Between the robot's two decks, which are 28 mm apart, lie three wheel motors. Each needs a support for its can that also holds the decks apart.

Distances run out along the axle from the robot's centre; heights are from the lower deck. The axle is at 13.5 mm. The can is 21.9 mm across from 17 to 49 mm out, and the gearhead 22 mm across from there on. A bracket's foot starts at 51 mm. The support is slid on over the can from behind.

Two M3 bolts clamp both decks together through it, 43 mm out and 15 mm either side of the axle. On two of the three, a stop strikes the upper deck from above with up to 17 N, 46 mm out and 3 mm off the axle.

Keep it light, since the robot is close to its mass limit. The outer face and the ends can be seen. Six a year.

This is a block with a bore, and the work lies in leaving material out. It is printed in PETG, 28 mm high, 38 mm wide and 14 mm long, ending 1 mm short of the bracket's foot. The bore is 22.8 mm, so can and gearhead slide in with 0.4 mm round them.

The inner face is hollowed. What stays is a 6 mm web at the outer face, a boss round each bolt, 2.4 mm end walls and an 8 mm wide saddle under the can for the block's whole length. Outer face and ends stay whole, as they are seen.

With the bore alone, the can would hang (22.8 - 21.9) / 2 = 0.45 mm above the saddle. Three layers of 0.15 mm PVC tape on the saddle fill that gap, 3 x 0.15 = 0.45 mm, so the can rests on them. They are stuck on before the block is slid on, from the inner face to 2 mm short of the outer one, so that they end before the thicker gearhead. The block is held low while it is slid on: the play above the can then keeps the tape from rubbing.

The web stands from 44 to 50 mm out, so the stop at 46 mm lands on the deck right above it. The bosses carry the bolts' clamping force straight from deck to deck; 1.8 mm of wall remains between bolt hole and hollow.

Printed with the web on the bed, the bore stands upright and comes out round, and the hollows open upward without support.

The part in CadQuery (millimetres):

```python
"""Motor cradle. The origin is on the axle, 43 mm out from the robot's centre. The motor runs along z, which points outward; the lower deck lies on the +x face. A web joins the two bolt bosses, and a saddle runs on under the can."""

import cadquery as cq

M3_HOLE = 3.4
END_CHAMFER = 0.5
DECK_T, DECK_GAP, BASE_Z = 2, 30, 7
BASE_TOP = BASE_Z + DECK_T
RAIL_Z = BASE_TOP + DECK_GAP
CORE_Z = RAIL_Z - DECK_T
WHEEL_D = 45
AXLE_Z = WHEEL_D / 2
CRADLE_L = 14
CRADLE_W = 38
CRADLE_BORE = 22.8  # 0.45 mm of tape on the saddle fills the gap under the can
CRADLE_BOLT = 15
CRADLE_WEB, CRADLE_BOSS, CRADLE_WALL, CRADLE_SADDLE = 6, 7, 2.4, 8  # what stays where it is hollowed from the inner face

high = CORE_Z - BASE_TOP
cradle = (
    cq.Workplane("XY")
    .box(high, CRADLE_W, CRADLE_L)
    .translate((AXLE_Z - BASE_TOP - high / 2, 0, 0))
    .edges("|X")
    .chamfer(1.5)
    .faces(">Z")
    .workplane(origin=(0, 0, 0))
    .hole(CRADLE_BORE)
    .edges("%CIRCLE")
    .chamfer(END_CHAMFER)
)

saddle = cq.Workplane("XY").box(high, CRADLE_SADDLE, CRADLE_L, centered=(False, True, True))
for wide, deep in ((CRADLE_W - 2 * CRADLE_WALL, (CRADLE_L - CRADLE_BOSS) / 2), (2 * CRADLE_BOLT - CRADLE_BOSS, CRADLE_L - CRADLE_WEB)):
    pocket = cq.Workplane("XY").workplane(offset=-CRADLE_L / 2).rect(2 * high, wide).extrude(deep)
    cradle = cradle.cut(pocket.cut(saddle))

bolts = (
    cq.Workplane("YZ")
    .pushPoints([(s * CRADLE_BOLT, 0) for s in (1, -1)])
    .circle(M3_HOLE / 2)
    .extrude(high, both=True)
)

result = cradle.cut(bolts)
```
